The walking drive of a toy dinosaur sits in a two-part housing, split on the middle plane. Design the right-hand part. Datum: the crank axis on that plane, x along the gear train, z to the right.

- The crank's journal, 7.6 mm across, passes out at x = 0. The crank's shoulder runs at z = 21.15. A gear on the crank axis, 19 across, lies between z = 0 and z = 3.
- Steel shafts, 2 mm across, turn at x = 13.5, 26 and 38.5 and end at z = 19. Their gears are 20.7 across and reach z = 15.
- The motor's axis is at x = 51. It is 20 across with flats 15 apart; its front face is at z = 8.7, its pinion reaches z = 15.8 and its shaft z = 18.2.
- Two 2.2 mm screws from the right, at (22, -16.4) and (51, 16.6), meet the other part.
- Body posts with 5.5 mm spigots stand at (20, 18.2) and (40, -18.2) and clamp 2.5 mm of this part.
- A push on a leg loads the journal with 130 N. The gears are greased.

Yearly need: 60,000.

Shafts that turn straight in the housing save three bought bearings on this side, so the material must be a fair bearing itself: PA6, injection moulded and drawn along the shafts.

The outline is a slot shape 26.4 mm wide with a 1.6 mm wall, which leaves the gears about 1 mm at the sides. Bosses come down from the end wall to z = 15.5, half a millimetre clear of the highest gear. Their blind holes are 2.2 mm across and end at z = 19.2, so a shaft has 0.2 mm of room at this end and cannot work out.

The crank's journal runs in a 7.8 mm hole, 5 mm long: 130 / (7.6 x 5) = 3.4 MPa, which is light for PA6.

The motor's front rests on a shoulder at z = 8.75, and a flat in its cradle stops it from turning. The cradle is six ribs drawn along the shafts, 0.7 mm thick at the split line and 1.1 mm at the end wall, with the motor's seats cut into their edges. One block with the outer wall would be 3 mm thick beside the motor and 5 mm behind the shoulder; at three times the wall, PA6 sinks and cools slowly there. Ears 2.5 mm thick on the split line take the two screws in 2.5 mm clearance holes, and the body's spigots in 5.8 mm holes.

CAD program (build123d, mm):

```python
"""Right gearbox half."""

import math
from build123d import *

DRAFT = 0.8  # bosses, ribs and windows
DEEP = 45  # past the wall of any half shell
SUB = Mode.SUBTRACT


def sin(a):
    return math.sin(math.radians(a))


def cos(a):
    return math.cos(math.radians(a))


def tan(a):
    return math.tan(math.radians(a))


def polar(at, r, a):
    return (at[0] + r * cos(a), at[1] + r * sin(a))


def turned(points, a, at=(0, 0)):
    """Points turned by a about the origin, which is then put at `at`."""
    return [(at[0] + x * cos(a) - y * sin(a), at[1] + x * sin(a) + y * cos(a)) for x, y in points]


def rect(x0, x1, y0, y1):
    return [(x0, y0), (x1, y0), (x1, y1), (x0, y1)]


def slot(a, b, d, d_end=None):
    """Outline of a bar with round ends, from a to b."""
    way, r0, r1 = math.degrees(math.atan2(b[1] - a[1], b[0] - a[0])), d / 2, (d_end or d) / 2
    side = 90 + math.degrees(math.asin((r1 - r0) / math.dist(a, b)))
    return [("arc", polar(a, r0, way + side), polar(a, r0, way + 180), polar(a, r0, way - side)),
            ("arc", polar(b, r1, way - side), polar(b, r1, way), polar(b, r1, way + side))]


def wire(outline, z=0.0, grow=0.0):
    """An outline is a list of corners (x, y), curves [(x, y), ...] and arcs ("arc", from, through, to), joined by straight lines."""
    runs = []
    for item in outline:
        points = [Vector(*p, z) for p in (item[1:] if item[0] == "arc" else item if isinstance(item, list) else [item])]
        if runs and (runs[-1][1][-1] - points[0]).length > 1e-6:
            runs.append(("line", [runs[-1][1][-1], points[0]]))
        runs.append(("corner" if len(points) == 1 else "arc" if item[0] == "arc" else "curve", points))
    if (runs[-1][1][-1] - runs[0][1][0]).length > 1e-6:
        runs.append(("line", [runs[-1][1][-1], runs[0][1][0]]))
    runs = [r for r in runs if r[0] != "corner"]

    def edge(kind, points, like):
        steps = [sum((b - a).length for a, b in zip(like[:k], like[1:k + 1])) for k in range(len(like))]
        return Edge.make_line(*points) if kind == "line" else Edge.make_three_point_arc(*points) if kind == "arc" else Edge.make_spline(points, parameters=steps)

    edges = [edge(kind, points, points) for kind, points in runs]
    if grow:
        ring = [p for _, points in runs for p in points]
        hand = math.copysign(1, sum(a.cross(b).Z for a, b in zip(ring, ring[1:] + ring[:1])))
        normals = [[e.tangent_at(0 if k == 0 else 1 if k == len(points) - 1 else p).cross(Vector(0, 0, hand)) for k, p in enumerate(points)] for e, (_, points) in zip(edges, runs)]
        mitres = [(a[-1] + b[0]) / max(1 + a[-1].dot(b[0]), 0.02) for a, b in zip(normals[-1:] + normals, normals)]
        edges = [edge(kind, [p + n * grow for p, n in zip(points, [mitres[k], *normals[k][1:-1], mitres[(k + 1) % len(runs)]])], points) for k, (kind, points) in enumerate(runs)]
    return Wire(edges)


def prism(outline, z0, z1, draft=DRAFT, grow=0.0):
    """The outline at z0, carried to z1; it widens on the way by the draft, or narrows if that is negative."""
    return Solid.make_loft([wire(outline, z0, grow), wire(outline, z1, grow + abs(z1 - z0) * tan(draft))], ruled=True)


def post(at, d, z0, z1, draft=DRAFT):
    """A round boss or hole, d across at z0, which widens or narrows toward z1 as a prism does."""
    plane, h = Plane((at[0], at[1], z0), x_dir=(cos(17), sin(17), 0), z_dir=(0, 0, z1 - z0)), abs(z1 - z0)
    return Solid.make_cone(d / 2, d / 2 + h * tan(draft), h, plane) if draft else Solid.make_cylinder(d / 2, h, plane)


THIN = 1.6
SMALL = (2.2, 4.2)


def notch(outline, depth):
    """A pocket that opens to the parting."""
    return prism(outline, depth, -1)


def frame(x0, x1, y0, y1, turn, at):
    return turned(rect(x0, x1, y0, y1), turn, at)


def pilot_hole(at, screw, deep, gap=0.0):
    return post(at, 0.8 * screw[0], -gap - 1.2, deep, -0.55)


MODULE, PINION, WHEEL, LAST_PINION, OUTPUT = 0.5, 10, 40, 18, 36
STAGES = [MODULE * (LAST_PINION + OUTPUT + k * (PINION + WHEEL)) / 2 for k in range(4)]  # from the output: three shafts, then the motor
SHAFT = 2
AXLE = 3
SHAFT_LONG = 35
SHAFT_Z = -16
PLAY = 0.2
MOTOR_FRONT, MOTOR_LONG, MOTOR_D, MOTOR_FLATS, MOTOR_TAGS = 8.7, 25, 20, 15, 6.4  # 130 size
JOURNAL = 7.6
GEARBOX_HALF = 21
GEARBOX_D = 26.4


def train_seats(front, at, axle=None):
    """Bearing bosses and the motor's cradle in the half at the motor's front, or at its back: (ribs, holes)."""
    start, end = (15.5, SHAFT_Z + SHAFT_LONG + 0.2) if front else (12.5, 0.2 - SHAFT_Z)
    shafts = [((at[0] + x, at[1]), SHAFT) for x in STAGES[:3]] + ([(axle, AXLE)] if axle else [])
    motor, shoulder = (at[0] + STAGES[3], at[1]), MOTOR_FRONT + 0.05 if front else MOTOR_LONG - MOTOR_FRONT + 0.05

    def flats(d, x0, x1):
        y0, y1 = (math.sqrt(d * d / 4 - x * x) for x in (x0, x1))
        return [("arc", *turned([(x0, -y0), (0, -d / 2), (x1, -y1)], 0, motor)), ("arc", *turned([(x1, y1), (0, d / 2), (x0, y0)], 0, motor))]

    ribs = [post(p, d + 2.6, start, DEEP) for p, d in shafts]
    ribs += [prism(frame(6.6, 13, -0.35, 0.35, a, motor), -2, DEEP, 0.55) for a in (-110, -70, -30, 30, 70, 110)]  # the cradle: thin ribs, since a block would sink; the motor's seats are cut into them
    holes = [post(p, d + PLAY, end, start - 0.1, 0.55) for p, d in shafts]
    holes += [notch(flats(MOTOR_D + 0.1, -5, MOTOR_FLATS / 2 + 0.05), shoulder)]
    return ribs, holes


GEARBOX_SCREWS, GEARBOX_EARS, EAR = [(22, -16.4), (51, 16.6)], [(20, 18.2), (40, -18.2)], 2.5
SENSOR_SCREW, SENSOR_SIDES, SENSOR_END = (16.5, -8.2), (-2.5, 4), 2.8  # a switch on the left half; not used here
front = True

outline = slot((0, 0), (STAGES[3], 0), GEARBOX_D)
ribs, holes = train_seats(front, (0, 0))
thrust = [prism(frame(7.6, 16, -0.55, 0.55, a, (0, 0)), 0.2, DEEP, 0.55) for a in (90, 180, 270)]  # ribs of the left half; not used here
with BuildPart() as room:
    add(prism(outline, -1, GEARBOX_HALF - THIN, -DRAFT, -THIN))
    add([*ribs, post((0, 0), JOURNAL + 3.4, 16, DEEP)] + ([] if front else [post(SENSOR_SCREW, 4.6, 15, DEEP), *thrust]), mode=SUB)
with BuildPart() as half:
    add(prism(outline, 0, GEARBOX_HALF, -DRAFT))
    add([prism(slot(p, (p[0] + 0.01, math.copysign(9, p[1])), 9.4 if p in GEARBOX_EARS else 6.2), 0, EAR, -DRAFT) for p in GEARBOX_SCREWS + GEARBOX_EARS])
    if not front:
        add([post(p, 4.8, 1, 8, -DRAFT) for p in GEARBOX_SCREWS])
        add([prism(frame(x + s * 0.05, x + s * 1.25, -4.4, SENSOR_END, 0, SENSOR_SCREW), GEARBOX_HALF - 0.1, GEARBOX_HALF + 1.2, -3) for x, s in zip(SENSOR_SIDES, (-1, 1))])
    add(room.part, mode=SUB)
    add([*holes, post((0, 0), JOURNAL + 0.2, 15, GEARBOX_HALF + 1, 0.55), *(post(p, 5.8, -1, EAR + 0.1, 0) for p in GEARBOX_EARS)], mode=SUB)
    add([post(p, SMALL[0] + 0.3, -1, EAR + 0.1, 0) if front else pilot_hole(p, SMALL, 6.5) for p in GEARBOX_SCREWS], mode=SUB)
    if not front:  # left half only: a switch's screw hole, and a way out for the motor's leads
        add([post(SENSOR_SCREW, 1.7, 14, GEARBOX_HALF + 1, 0.55), *(post((STAGES[3], s * MOTOR_TAGS), 2.6, 18, GEARBOX_HALF + 1, 0.55) for s in (1, -1))], mode=SUB)

result = half.part
```
